- Leads damp suction air from a tank lid down into a fan, on a floor scrubber.
- Datum: the middle of the fan's flat top, which has a 32 mm inlet. Three M4 threads lie on a 60 mm circle at 100, 190 and 280 degrees, counted from the rear toward the right.
- The lid's port is a 32 mm hole in an upright wall that faces forward, 100 mm behind the datum, 18 mm to the right and 56 mm up.
- The lid lifts off by hand. A foam ring (54 mm outside, 33 inside) is glued to the duct and fills a 7 mm gap to that wall.
- With the lid off, the mouth is open: a 12 mm test finger must not get through to the fan's wheel.
- Suction 10 kPa.
- We need 200 a year.

The duct turns a right angle within 56 mm of height and also runs 18 mm aside. A mould for that would need a curved core, which 200 pieces a year don't pay for. Printed in PA12 powder, bend, flanges and grille are one piece without tools.

The bore is 32 mm, like both ports, and bends with a 40 mm radius at its middle line. The wall is 3 mm.

The lower flange is 72 mm across and 4 mm thick. Its three screws leave out the side under the bend, where a key could not come straight down. The upper flange is 56 mm across, so the foam ring lies on it fully, and its face is square to the lid's wall although the pipe arrives at a slant.

Two upright bars stand just inside the mouth. They leave gaps of 10 mm at most, too narrow for the test finger.

The part in FreeCAD (millimetres):

```python
"""Air duct."""

import FreeCAD as App
import Part
from FreeCAD import Vector
from math import cos, radians, sin

BODY_FRONT = 12
FOAM_GAP = 7                                # between the duct's mouth and the lid's wall, for the foam ring
PORT_Y, PORT_Z = 200, 609
SHELF_Z = 413
FAN = (-88, 182)
FAN_Z = SHELF_Z + 15
FAN_H = 125
UP = Vector(0, 0, 1)
REAR = Vector(1, 0, 0)


def polar(radius, angle, centre=(0, 0)):
    return centre[0] + radius * cos(radians(angle)), centre[1] + radius * sin(radians(angle))


DUCT_SCREWS = [polar(30, a) for a in (100, 190, 280)]

rise, reach, aside = PORT_Z - FAN_Z - FAN_H, BODY_FRONT - FOAM_GAP - FAN[0], PORT_Y - FAN[1]
bend = 40
run = Vector(reach, aside, 0).Length * (reach + 2) / reach
along = Vector(reach, aside, 0).normalize()


def pipe(radius):
    """A round bar that rises, bends and runs to the port."""
    start = Vector(0, 0, rise - bend)
    riser = Part.makeCylinder(radius, rise - bend)
    disc = Part.Face(Part.Wire(Part.makeCircle(radius, start)))
    elbow = disc.revolve(start + along * bend, UP.cross(along), 90)
    outlet = Part.makeCylinder(radius, run - bend, along * bend + UP * rise, along)
    return riser.multiFuse([elbow, outlet]).removeSplitter()


part = pipe(19).multiFuse([
    Part.makeCylinder(36, 4),
    Part.makeCylinder(28, 13, Vector(reach - 5, aside, rise), REAR),
]).removeSplitter()
part = part.cut(pipe(16))
part = part.cut(Part.makeBox(50, 200, 200, Vector(reach, aside - 100, rise - 100)))
part = part.cut(Part.makeCylinder(16.5, 3, Vector(reach - 2, aside, rise), REAR))

# a grille before the fan
bars = [Part.makeBox(3, 2, 36, Vector(reach - 5, aside + y - 1, rise - 18)) for y in (-6, 6)]
part = part.multiFuse(bars).removeSplitter()

for x, y in DUCT_SCREWS:
    part = part.cut(Part.makeCylinder(4.5 / 2, 5, Vector(x, y, 0)))

result = part.removeSplitter()
Part.show(result)
```
